Last link of the sideways drive on a wrist exoskeleton: two bars turn it, and it pushes the hand through a swinging block.

- Datum: the inner bar's pivot, in the link's underside; x along the link.
- Both bars run under the link, on pins at x = 0 and x = 25.
- The block also hangs underneath, on a pin at x = 14. It swings 24° one way and 26° the other, and must find a stop on the link at each end.
- All three pins enter from below with knurled tips, 3.06 mm across and 5.3 long.
- The block holds a ball joint 12.6 mm to one side of its pin. It pushes square to the link with up to 55 N.
- The gap in which the block swings faces the user and should not be open to fingers.
- The two bar pins must come out for repair.
- Yearly need: 100.

The load is small. With 55 N between supports 14 and 11 mm away, the link bends with 55 × 14 × 11 / 25 = 340 N mm. At the block's pin, a bar 6.4 wide and 6.7 thick then sees about 8 MPa, against some 48 for sintered PA12. Nylon is enough, and the piece needs no mould; only its pin seats are reamed.

A stub of 6.5 mm radius surrounds the block's pin on the side toward the block. The bar's straight flank is left clear beside it, for the block's shoulders to meet at the ends of the swing. Above, a roof 1.5 mm thick and 9.5 mm in radius covers the room that the block moves in.

The two outer seats open into 2 mm holes at the top, through which a punch drives the pins out. The seat for the block's pin is blind, 5.7 mm deep under 1 mm of nylon. It keeps the roof closed, at the price that this pin cannot be punched out.

The part in OpenSCAD (millimetres):

```openscad
/*
Ulnar hand link. The last bar, with a stub and a roof over the block's pin, whose hole is blind.

The origin is the rocker's pivot A, level with the link's top. x runs along the arm toward the fingers, and r away from the arm, here along -y.
The inner bar's pivot F, in the link's underside, lies at (47.86, 13.70, -6.7); from there the link runs at 60 degrees to x, toward -y.
*/

$fn = 96;
eps = 0.01;

HAND_POST_X = 71.2;  // the cuff posts stand at x = 0
PITCH = 25;
BAR_W = 6.4;
BAR_T = 6.7;
PIN_HOLE = 2;  // a punch drives the pin out through it
LEAD_IN = 0.3;
TIP_HOLE = 3;
TIP_HOLE_DEPTH = 5.2;
TIP_DRILL = 2.8;
TIP_DRILL_DEPTH = 5.7;
BOSS_D = 11.5;
FLOAT_PIN = 14;
STUB_R = 6.5;
ROOF_R = 9.5;
ROOF_T = 1.5;

function polar(length, angle) = length * [cos(angle), sin(angle)];

pivot = [5.3, -52.4, 7];  // A, from the arm's centre line
base_angle = -45;
rocker_angle = 60;
block_r = [-9.3, -0.7];  // the hand block, from the arm outward
block_x = HAND_POST_X - pivot[0];

ab = polar(PITCH, base_angle);
ac = polar(PITCH, rocker_angle);
f = 2 * ab + ac;
g = 2 * ab + 2 * ac;
h = f + polar(FLOAT_PIN, rocker_angle);

// A round-ended bar from point to point.
module bar_outline(a, b, width = BAR_W) {
    hull()
        for (p = [a, b])
            translate(p) circle(d = width);
}

// A flat-bottomed hole that runs up from z = 0, as a solid to cut away.
module bore(diameter, depth, lead_in) {
    r = diameter / 2;
    rotate_extrude()
        polygon([[0, -eps], [r + lead_in, -eps], [r + lead_in, 0], [r, lead_in], [r, depth], [0, depth]]);
}

// For a pin's tip, which enters from below.
module press_hole() {
    r = TIP_HOLE / 2;
    drill = TIP_DRILL / 2;
    small = PIN_HOLE / 2;
    rotate_extrude()
        polygon([
            [0, -eps], [r + LEAD_IN, -eps], [r + LEAD_IN, 0], [r, LEAD_IN],
            [r, TIP_HOLE_DEPTH], [drill, TIP_HOLE_DEPTH], [drill, TIP_DRILL_DEPTH],
            [small, TIP_DRILL_DEPTH + 0.6 * (drill - small)],
            [small, BAR_T + eps], [0, BAR_T + eps]
        ]);
}

// The point of the line from a to b at height r.
function on_line(a, b, r) = a + (b - a) * ((r - a[1]) / (b[1] - a[1]));

// From the last bar's centre line to the hand swivel.
module block_outline() {
    inner = block_r[0];
    outer = block_r[1];
    end = block_x + BOSS_D / 2;
    polygon([on_line(f, g, inner), [end, inner], [end, outer], on_line(f, g, outer)]);
}

mirror([0, 1, 0])
difference() {
    union() {
        translate([0, 0, -BAR_T])
            linear_extrude(BAR_T) bar_outline(f, g);
        for (step = [[STUB_R, BAR_T], [ROOF_R, ROOF_T]])
            translate([0, 0, -step[1]])
                linear_extrude(step[1])
                    intersection() {
                        translate(h) circle(step[0]);
                        block_outline();
                    }
    }
    for (p = [f, g])
        translate([p[0], p[1], -BAR_T]) press_hole();
    translate([h[0], h[1], -BAR_T]) bore(TIP_HOLE, TIP_DRILL_DEPTH, LEAD_IN);
}
```
